When a motor's holding brake closes, four springs push a friction disc against this fixed plate with 203 N, and the plate takes half the braking torque, 1.8 N m. Counted from its rubbing face, it meets the disc's rim (46.5 to 55.5 mm across) and clears the disc's turning boss, 42.5 across and 2.5 high; it stands on three posts, 5.5 mm thick with M3 screws, on a 62 mm circle at 30°, 150° and 270°. On the same circle M3 cap screws with 5.5 mm heads must be reached through it at 90°, 210° and 330°, and two 1.5 mm leads pass at 0°, radius 31.4. The room is 72 mm across and 4.2 mm deep; 12,000 a year.

This is a flat ring with open notches, so it is stamped from S235. Both faces are ground, because one of them is a friction face, and it is zinc-plated.

The outside is 70 mm. The 44 mm bore clears the turning boss by 0.75 mm all round, and the boss ends 0.3 mm below the plate's rear face.

The notches for the screw heads are 6.2 mm wide and end at radius 27.9. The disc's rim ends at 27.75, so the rubbing face stays whole. A 5 mm notch at 0° lets the leads through.

At the three posts the screws are countersunk, to stay out of the shallow room behind. A 6.8 mm sink on a 3.4 mm hole is 1.7 mm deep. The 2.8 mm plate leaves 1.1 mm of straight hole under it.

The part in CadQuery (millimetres):

```python
"""Back plate."""

import cadquery as cq

M3_CLEAR = 3.4
BRAKE_D = 70
PLATE_T, PLATE_BORE = 2.8, 44
BRAKE_PCD = 62
SPACER_ANGLE = 30
FIXING_ANGLE = 90
NOTCH_W = 6.2
SINK_D = 6.8
LEAD_SLOT_W = 5
LEAD_NOTCH_R = 31


def brake_plate(bore, notches):
    """A ring with open notches."""
    plate = cq.Workplane("XY").circle(BRAKE_D / 2).circle(bore / 2).extrude(PLATE_T)
    for r, width, angle in notches:
        notch = cq.Workplane("XY").center(r + 5, 0).slot2D(10 + width, width).extrude(PLATE_T)
        plate = plate.cut(notch.rotate((0, 0, 0), (0, 0, 1), angle))
    return plate


FIXING_ANGLES = [FIXING_ANGLE + 120 * k for k in range(3)]
PLATE_NOTCHES = [(LEAD_NOTCH_R, LEAD_SLOT_W, 0), *[(BRAKE_PCD / 2, NOTCH_W, angle) for angle in FIXING_ANGLES]]  # r, width, angle: for the leads and the screw heads

result = (
    brake_plate(PLATE_BORE, PLATE_NOTCHES)
    .faces(">Z")
    .workplane(origin=(0, 0, PLATE_T))
    .polarArray(BRAKE_PCD / 2, SPACER_ANGLE, 360, 3)
    .cskHole(M3_CLEAR, SINK_D, 90)
)
```
